Behind a robot's traverse beam lies an energy chain, and beside it the cabinet's cables plug in. One part should carry both.

Datum: x from the middle of the beam's length, y rearward from its rear face, z from its top. The beam is 100 mm high with a 6 mm steel wall.

- The chain is 72 wide and 35 high, with its middle at y = 88. Its fixed end stands at z = -53, with M4 holes at x = 13, y = 70 and 106. From there it lies flat as far as x = 1,098.
- Left of the chain sit three M20 and two M16 panel connectors, facing rearward. Their lock nuts are 24 and 19 mm across flats. Behind the panel they need 42 mm, and room for the cables to turn toward the chain.
- The part must be bonded to protective earth.

Shop air, oil mist. 400 a year.

Chain and connectors both need a floor and a rear wall, so one U-shaped channel does both jobs. It is laser-cut from 2 mm steel sheet and bent, 1,550 mm long, from x = -400 to 1,150.

The floor lies at z = -53, where the chain's foot stands. The channel is 126 mm wide inside, which leaves the cables a lane between connectors and beam. The rear wall rises 45 mm, 10 more than the chain, so the chain can't climb out.

The connectors sit in the rear wall 45 mm apart, which leaves room for a spanner. Two clinch nuts take the chain's screws, because 2 mm of sheet is too thin for M4 threads.

Six M6 screws, 285 mm apart, hold the front wall to the beam. Five are reached through 12.5 mm holes in the rear wall, and the sixth through a connector's hole. A hole in the floor takes the earth strap.

The part in CadQuery (millimetres):

```python
"""Z tray. Carries the Z chain and the base's sockets.

x and z are the brief's; y counts from the middle of the beam's width, so it is 100 more than from the rear face.
"""

import cadquery as cq

CLEARANCE = {6: 6.6}
CLINCH = {4: 5.4}  # self-clinching nuts: hole

BEAM_W = 200
BEAM_R = 12

Z_CHAIN_X, Z_CHAIN_Y = -10, 188
Z_CHAIN_PITCH, Z_CHAIN_WIDTH = 46, 72
TRAY_T = 2
Z_TRAY_X, Z_TRAY_Y, Z_TRAY_Z = (-400, 1150), 228, (-53, -8)
SOCKET_X, SOCKET_Z = (-190, -235, -280, -370, -325), -28  # Z motor, bus, Y motor, X motor, air
MOTOR_SOCKETS = {"Z": 0, "Y": 2, "X": 3}
Z_TRAY_BOLTS = [(x, -25) for x in range(SOCKET_X[4], Z_TRAY_X[1], 285)]
TRAY_EARTH_BOLT = (Z_TRAY_X[0] + 15, 130)
Z_FOOT_BOLTS = [(Z_CHAIN_X + Z_CHAIN_PITCH / 2, Z_CHAIN_Y + y) for y in (-Z_CHAIN_WIDTH / 4, Z_CHAIN_WIDTH / 4)]


floor, rim = Z_TRAY_Z
rear, front = BEAM_W / 2, Z_TRAY_Y + TRAY_T

# bent sheet
tray = (
    cq.Workplane("YZ", origin=(Z_TRAY_X[0], 0, 0))
    .polyline(
        [
            (Z_TRAY_Y, rim),
            (Z_TRAY_Y, floor),
            (rear + TRAY_T, floor),
            (rear + TRAY_T, -BEAM_R),
            (rear, -BEAM_R),
            (rear, floor - TRAY_T),
            (front, floor - TRAY_T),
            (front, rim),
        ]
    )
    .close()
    .extrude(Z_TRAY_X[1] - Z_TRAY_X[0])
)
tray = tray.edges("|X").edges(">>Z[1]").fillet(TRAY_T)
tray = tray.edges("|X").edges("<Z").fillet(2 * TRAY_T)

# holes in the rear wall
beam_holes = (
    cq.Workplane("XZ", origin=(0, rear + TRAY_T, 0))
    .pushPoints(Z_TRAY_BOLTS)
    .circle(CLEARANCE[6] / 2)
    .extrude(TRAY_T)
)

# holes in the floor
underside = cq.Workplane("XY", origin=(0, 0, floor - TRAY_T))
foot_holes = underside.pushPoints(Z_FOOT_BOLTS).circle(CLINCH[4] / 2).extrude(TRAY_T)
earth_hole = underside.pushPoints([TRAY_EARTH_BOLT]).circle(CLEARANCE[6] / 2).extrude(TRAY_T)

# holes in the front wall
front_wall = cq.Workplane("XZ", origin=(0, front, 0))
motor_sockets = (
    front_wall.pushPoints([(SOCKET_X[k], SOCKET_Z) for k in MOTOR_SOCKETS.values()])
    .circle(20.4 / 2)
    .extrude(TRAY_T)
)
other_sockets = (
    front_wall.pushPoints([(SOCKET_X[k], SOCKET_Z) for k in (1, 4)])
    .circle(16.4 / 2)
    .extrude(TRAY_T)
)
key_holes = front_wall.pushPoints(Z_TRAY_BOLTS[1:]).circle(12.5 / 2).extrude(TRAY_T)  # for the key

result = (
    tray.cut(beam_holes)
    .cut(foot_holes)
    .cut(earth_hole)
    .cut(motor_sockets)
    .cut(other_sockets)
    .cut(key_holes)
)
```
